When a sampling needle hits something, it is pushed up in its holder by as much as 3 mm. A light barrier must notice this after about 1 mm. The part to design sits on the needle and breaks the light.

Datum: the needle's axis and the holder's top face, y toward the barrier.
- The needle is 2.4 mm across, and the part must not slip on it.
- At rest a spring pulls needle and part down onto the holder with 9 N. A tube union, 7 mm across, bears on top.
- An upright 3 mm pin at y -6 keeps the needle from turning.
- The barrier's slot is 4 mm wide and runs from y 5 to y 9.5. Its infrared beam crosses at y 7, 4 mm above the holder.

Splashes of acid or hydroxide are possible. One per instrument, 1,000 a year.

The part has to block infrared light, slide on a pin and grip a plastic needle. Black acetal would do all three. But it doesn't withstand the splashes: acids attack it, and round the needle, where the press strains it, it could crack and lose its grip, so that a collision goes unnoticed. So the part is made of PEEK coloured with carbon black, which does the same three and withstands hydroxide and dilute acids. At 1,000 a year a flat piece like this is simply milled and reamed.

It is 3 mm thick, so at rest its top lies 1 mm under the beam. After 1 mm of travel it cuts the light. At the full 3 mm its underside is still below the beam, so the signal stays.

The body is 6 mm wide round the needle and narrows to 0.8 mm at y 8.5. Where it enters the slot it is 2.9 mm wide, with about 0.5 mm free on each side, and it stops 1 mm short of the slot's end. At the beam it is still 1.7 mm wide.

The needle's bore is 2.35 mm, a press of 0.05 mm. The pin's hole is 3.2 mm, which slides freely but keeps the tip lined up with the slot. The flat faces carry the 9 N between union and holder.

The part in build123d (millimetres):

```python
"""Needle flag, of black PEEK. Pressed on the needle; its tip lies in the fork 1 under the light, and so shuts it off after a third of the needle's give"""

import math
from build123d import *

Z = Vector(0, 0, 1)
CUT = Mode.SUBTRACT
STAND = (Align.CENTER, Align.CENTER, Align.MIN)
FLAG = (3, 16)
NEEDLE_D = 2.4
NEEDLE_GATE = (6, 4)
VANE_YS = (-9.5, 8.5)
VANE_T = 3
VANE_TIP = 0.8
VANE_PRESS = 0.05
KEY_Y = -6


def facing(spot, way, x_dir=None):
    return Location(Plane(origin=spot, x_dir=x_dir, z_dir=way))


def rods(spots, way, d, length, mode=Mode.ADD, draft=0):
    """A round from each spot along way; with draft it narrows toward its far end."""
    with Locations(*[facing(spot, way) for spot in spots]):
        if draft:
            Cone(d / 2, d / 2 - length * math.tan(math.radians(draft)), length, align=STAND, mode=mode)
        else:
            Cylinder(d / 2, length, align=STAND, mode=mode)


def disc(d, zs, at=(0, 0), mode=Mode.ADD):
    rods([Vector(*at, zs[0])], Z, d, zs[1] - zs[0], mode)


def outline(plane, points, radius=0):
    with BuildSketch(plane) as sketch:
        Polygon(*points, align=None)
        if radius:
            fillet(sketch.vertices(), radius)
    return sketch.sketch


(heel, tip), half = VANE_YS, NEEDLE_GATE[0] / 2
with BuildPart() as part:
    extrude(outline(Plane.XY, [(-half, heel), (half, heel), (half, 0), (VANE_TIP / 2, tip), (-VANE_TIP / 2, tip), (-half, 0)]), VANE_T, dir=Z)
    disc(NEEDLE_D - VANE_PRESS, (0, VANE_T), mode=CUT)
    disc(FLAG[0] + 0.2, (0, VANE_T), (0, KEY_Y), CUT)

result = part.part
```
